Please design the seat for a crucible that stands in a furnace at up to 1700 °C, in vacuum or argon.

The crucible is alumina, 40 mm across, with a pointed bottom of 120° included angle; full, it adds about 0.5 kg. It has to come out by hand after each run. Below is an alumina stem, 30 mm outside and 25 mm inside, with its upper end ground to size and square. A thermocouple in the stem ends 2 mm below your part and should see the crucible's point, where freezing starts.

The assembly is pushed up into a ceramic tube of 50 mm bore through a steel neck of 52 mm, without anyone watching the gap. The holder is the widest thing on the column. The crucible's wall should begin 18 mm above your underside. One per machine, 30 a year.

Crucible and stem are both alumina, so the holder is too: it expands with them and adds no new material near the melt. It is pressed isostatically, turned before firing, and fired. Only the stem's socket is ground afterwards, because that joint sets how straight the crucible stands.

The socket is 30.08 mm across and 3 mm deep. Above it a 120° cone opens to 40 mm at the top face and matches the crucible's bottom. The cone centres the crucible by its own weight and lets it lift straight out.

A 12 mm bore joins cone and socket. The crucible's point hangs free in it, 8.5 mm above the thermocouple's tip, with nothing between them.

Outside it is 46 mm, which leaves 2 mm each side in the tube. The upper edge tapers in by 2 mm over 4 mm of height, so the holder guides itself into neck and tube.

The part in FreeCAD (millimetres):

```python
"""Crucible holder. The crucible's 120 degree point sits in its cone."""

import math
import FreeCAD as App
import Part
from FreeCAD import Vector

UP = Vector(0, 0, 1)
ENTRY_CONE = 2  # on neck and crucible holder; it leads the pedestal into the tube
SPIGOT_PLAY, HOLDER_SOCKET = 0.08, 3  # the ground socket's play on the stem, in diameter, and its depth; the column below has seven more joints with this play, and all eight take 0.3 of the holder's 2 of room
STEM_D = 30
HOLDER_D = 46
HOLDER_H = 18
HOLDER_BORE = 12
CRUCIBLE_D = 40
CONE = math.tan(math.radians(30))


def outline(points):
    """A polygon of (u, v) or (u, v, corner radius)."""
    corners = [Vector(p[0], 0, p[1]) for p in points]
    bends = []
    for i, p in enumerate(points):
        corner = corners[i]
        if len(p) == 2:
            bends.append([corner])
            continue
        radius = p[2]
        before = (corners[i - 1] - corner).normalize()
        after = (corners[(i + 1) % len(corners)] - corner).normalize()
        half = before.getAngle(after) / 2
        start = corner + before * (radius / math.tan(half))
        middle = corner + (before + after).normalize() * (radius / math.sin(half) - radius)
        end = corner + after * (radius / math.tan(half))
        bends.append([start, middle, end])
    edges = []
    for i, bend in enumerate(bends):
        edges.append(Part.LineSegment(bends[i - 1][-1], bend[0]).toShape())
        if len(bend) == 3:
            edges.append(Part.Arc(*bend).toShape())
    return Part.Face(Part.Wire(edges))


def turned(profile, origin=Vector(0, 0, 0), way=UP):
    """A profile of (radius, height) revolved about way."""
    return outline(profile).revolve(origin, way, 360)


r, socket, bore = CRUCIBLE_D / 2, (STEM_D + SPIGOT_PLAY) / 2, HOLDER_BORE / 2
holder = turned([(socket, 0), (HOLDER_D / 2, 0, 2), (HOLDER_D / 2, HOLDER_H - 2 * ENTRY_CONE), (HOLDER_D / 2 - ENTRY_CONE, HOLDER_H),
                 (r, HOLDER_H), (bore, HOLDER_H - (r - bore) * CONE), (bore, HOLDER_SOCKET), (socket, HOLDER_SOCKET)])

result = holder
Part.show(result)
```
